The switchgear of a boring machine, 3.8 kg before wiring, is to be fitted on the bench to one upright panel, which then goes into a closed cabinet leg through an opening 472 mm wide and 524 mm high. Measured from the panel's middle, four posts with M6 threads stand at ±203 mm across and ±238 mm up, each up to 1 mm out of place, and hold it 18 mm off the wall behind. Two device rails at heights of ±105 mm and three wiring ducts at 0 and ±210 mm, all 380 mm long, are each held by M5 × 8 screws at ±180 mm; 300 a year.

The panel has to carry rails and ducts that can be removed from the front, since nobody can reach behind it once it is in the leg. I use a flat plate of 2 mm galvanised sheet, laser cut, with self-clinching M5 nuts pressed into its back. The sheet is already protected, so it needs no coating inside the closed leg.

At 430 × 500 mm it passes the opening with 42 mm to spare in width and 24 mm in height. That size also leaves 12 mm from each fixing hole's centre to the edges.

The four fixing holes are 8 mm for M6 screws, which takes up the posts' 1 mm error. Ten 6.4 mm holes hold the clinch nuts, two for each rail or duct. An M5 × 8 screw through a 1 mm rail comes out 5 mm behind the plate, well within the 18 mm gap. The corners are rounded to 5 mm.

CAD program (CadQuery, mm):

```python
"""Mounting plate."""

import cadquery as cq

PLATE_R = 5
PLATE_W = 430
PLATE_H = 500
PLATE_T = 2
PLATE_SCREWS, PLATE_HOLE = [(i * 203, j * 238) for i in (-1, 1) for j in (-1, 1)], 8
DIN_ROWS = (105, -105)
TRUNK_ROWS = (210, 0, -210)
ROW_SCREWS = (-180, 180)
CLINCH_HOLE = 6.4  # for self-clinching nuts M5

result = (
    cq.Workplane("XY")
    .box(PLATE_W, PLATE_H, PLATE_T, centered=(True, True, False))
    .translate((0, 0, -PLATE_T))
    .edges("|Z")
    .fillet(PLATE_R)
    .faces(">Z")
    .workplane(origin=(0, 0, 0))
    .pushPoints(PLATE_SCREWS)
    .hole(PLATE_HOLE)
    .faces(">Z")
    .workplane(origin=(0, 0, 0))
    .pushPoints([(x, y) for x in ROW_SCREWS for y in DIN_ROWS + TRUNK_ROWS])
    .hole(CLINCH_HOLE)
)
```
